Axle that carries torque from a gear to the track pulley of a window cleaning robot. Positions run along the axis from the gear's outer face.
- Gear: 0 to 5.5, with a square hole of 2.96.
- Plain bronze bushes, bore 4.04: 11.5 to 15.5, and 38.5 to 42.5.
- Pulley: 15.7 to 38.3, in two halves, each with a bore of 3.92. Both are pressed on from the far end and must stop at 15.7. The pulley's face there has a recess 5.8 across and 1 deep.
- Torque: 0.3 N m in steady work, 0.6 at peak. The gear's pitch diameter is 21.6.
- Speed: 90 rpm, both ways.
- Splash water and cleaning fluid reach it.
- 60,000 a year.

One piece of 4 mm stainless, 42.5 long, does all the jobs. Over the first 5.5 mm it is formed to a 3 mm square, which drives the gear without a key or pin. That is the weakest section in twist: 600 N mm / (0.208 × 27 mm³) = 107 MPa at peak and half that in steady work. Cold-worked 304 carries this.

The gear hangs outside the bushes. Its tooth force of 59 N at peak acts 8.75 mm from the first bush and bends the shaft there to 82 MPa.

A collar of 5.6, 1 mm long, starts at 15.7. The pulley stops on it, and it disappears in the pulley's recess. The seat beyond is knurled, so that the pressed plastic cannot creep round. A chamfer of 0.4 on the far end leads the pulley on.

Heading forms the square and upsets the collar from plain wire. Turning would cut a 5.6 mm bar down to 4 over nearly its whole length.

The model, in build123d:

```python
"""Drive shaft."""

from build123d import *

CUT = Mode.SUBTRACT
DRAFT = 1  # degrees, on moulded walls
LEAD_IN = 0.4  # chamfer on the shaft's far end
TRACK_X = 65
PULLEY_L = 22.6
COLLAR_D, COLLAR_L = 5.6, 1  # on the drive shaft
AXLE_D = 4
BUSH_L = 4
SQUARE = 3
BUSH_X = (TRACK_X - PULLEY_L / 2 - 0.2 - BUSH_L, TRACK_X + PULLEY_L / 2 + 0.2)
GEAR_X = 38
GEAR_W = 5.5
SHAFT_L = BUSH_X[1] + BUSH_L - GEAR_X


def box(x0, x1, y0, y1, r=0, grow=0):
    with BuildSketch() as flat:
        with Locations(((x0 + x1) / 2, (y0 + y1) / 2)):
            Rectangle(abs(x1 - x0) + 2 * grow, abs(y1 - y0) + 2 * grow)
        if r:
            fillet(flat.vertices(), r)
    return flat.sketch


def square(half, r=0):
    return box(-half, half, -half, half, r)


def outline(corners, r=0, grow=0):
    """A polygon; a corner's third number is its own radius."""
    clockwise = sum((b[0] - a[0]) * (b[1] + a[1]) for a, b in zip(corners, corners[1:] + corners[:1])) > 0
    with BuildSketch() as flat:
        Polygon(*[c[:2] for c in corners[::-1 if clockwise else 1]], align=None)
        for corner in corners:
            if radius := corner[2] if len(corner) > 2 else r:
                fillet(flat.vertices().sort_by_distance((*corner[:2], 0))[0], radius)
        if grow:
            offset(amount=grow)
    return flat.sketch


def merged(*sketches, less=()):
    with BuildSketch() as flat:
        add(sketches)
        for sketch in less:
            add(sketch, mode=CUT)
    return flat.sketch


def bar(sketch, z0, z1, draft=DRAFT, plane=Plane.XY):
    """The sketch extruded from z0 to z1, narrowing on the way by its draft."""
    with BuildPart() as solid:
        extrude(sketch, amount=abs(z1 - z0), dir=(0, 0, 1), taper=draft)
        if z1 < z0:
            mirror(about=Plane.XY, mode=Mode.REPLACE)
    return plane.offset(z0) * solid.part


def pocket(sketch, z0, z1, draft=DRAFT, plane=Plane.XY):
    add(bar(sketch, z0, z1, draft, plane), mode=CUT)


def lathed(profile, place=Location()):
    """A profile of (radius, z) revolved about z."""
    with BuildPart() as solid:
        revolve(Plane.XZ * outline(profile), Axis.Z)
    return place * solid.part


def drive_shaft_profile():
    r, collar = AXLE_D / 2, TRACK_X - PULLEY_L / 2 - GEAR_X
    return [(0, 0), (r, 0), (r, collar), (COLLAR_D / 2, collar), (COLLAR_D / 2, collar + COLLAR_L), (r, collar + COLLAR_L), (r, SHAFT_L - LEAD_IN), (r - LEAD_IN, SHAFT_L), (0, SHAFT_L)]


with BuildPart() as shaft:
    add(lathed(drive_shaft_profile()))  # the pulley stops on the collar; the knurl of its seat, from there to 38, is not drawn
    pocket(merged(square(AXLE_D), less=[square(SQUARE / 2)]), 0, GEAR_W, 0)

result = shaft.part
```
